- The turning, lifting plate on which a robot carries a loaded shelf.
- Datum: the supporting hub's upper face, on its axis.
- Hub: flange 318 mm across, a centring lip 219.7 mm in diameter and 2 mm high, four M8 threads 12 mm deep at radius 148, every 90 degrees.
- Four centring cones stand on the plate at (±271, ±150). Each has a 19.8 mm pin 2.5 mm long and an M6 screw from above.
- A 3 mm rubber facing is bonded on top. The shelf bears on four areas about 305 mm from the axis.
- Load: 600 kg. In a stop with the load off centre, one of those areas takes up to 4 kN.
- The plate moves through a 716 mm round opening in the body.
- Service staff must be able to hoist it.
- 1,000 a year.

The bearing areas overhang the hub by 305 - 159 = 146 mm, so bending at the hub's rim sets the thickness. With 12 mm and about 250 mm of rim working for each area, 4 kN × 146 mm gives 97 MPa. 6061-T6 bears that easily, at a third of steel's weight.

A flat disc is cut by laser. The 220 mm opening, which centres on the hub's lip, and the cones' seats are then routed, and the other holes drilled in a jig. The diameter of 710 mm leaves 3 mm all round in the body's opening.

The M8 heads sink into 7 mm counterbores and end 2 mm below the facing's surface. Each cone has a seat 20 mm wide and 3 mm deep, which takes side loads off its M6 screw. Four M10 threads at radius 300 take lifting eyes.

The model, in CadQuery:

```python
"""Plate."""

import math
import cadquery as cq

PLATE_D, PLATE_T, OPENING_D = 710, 12, 220
BOSS_R = 310
BOSS_ANGLES = (29, 151, 209, 331)
HUB_BOLT_R, RIM_HOLE_R, RIM_HOLE_ANGLES = 148, 300, (57, 123, 237, 303)
BOSS_PIN_D = 20
BOSS_PIN_L = 2.5


def polar(radius, degrees):
    return (radius * math.cos(math.radians(degrees)), radius * math.sin(math.radians(degrees)))


CLEAR = {3: 3.4, 4: 4.5, 5: 5.5, 6: 6.6, 8: 9, 10: 11}
BOSS_SPOTS, RIM_SPOTS = [polar(BOSS_R, a) for a in BOSS_ANGLES], [polar(RIM_HOLE_R, a) for a in RIM_HOLE_ANGLES]
BOSS_SEAT = PLATE_T - BOSS_PIN_L - 0.5

plate = (
    cq.Workplane("XY")
    .circle(PLATE_D / 2)
    .circle(OPENING_D / 2)
    .extrude(PLATE_T)
    .faces(">Z")
    .workplane(origin=(0, 0, PLATE_T))
    .polarArray(HUB_BOLT_R, 0, 360, 4)
    .cboreHole(CLEAR[8], 14, 7)
)

# for lifting eyes and bosses
plate = (
    plate.faces(">Z")
    .workplane(origin=(0, 0, PLATE_T))
    .pushPoints(RIM_SPOTS)
    .hole(10)
    .faces(">Z")
    .workplane(origin=(0, 0, PLATE_T))
    .pushPoints(BOSS_SPOTS)
    .cboreHole(6, BOSS_PIN_D, PLATE_T - BOSS_SEAT)
)

result = plate
```
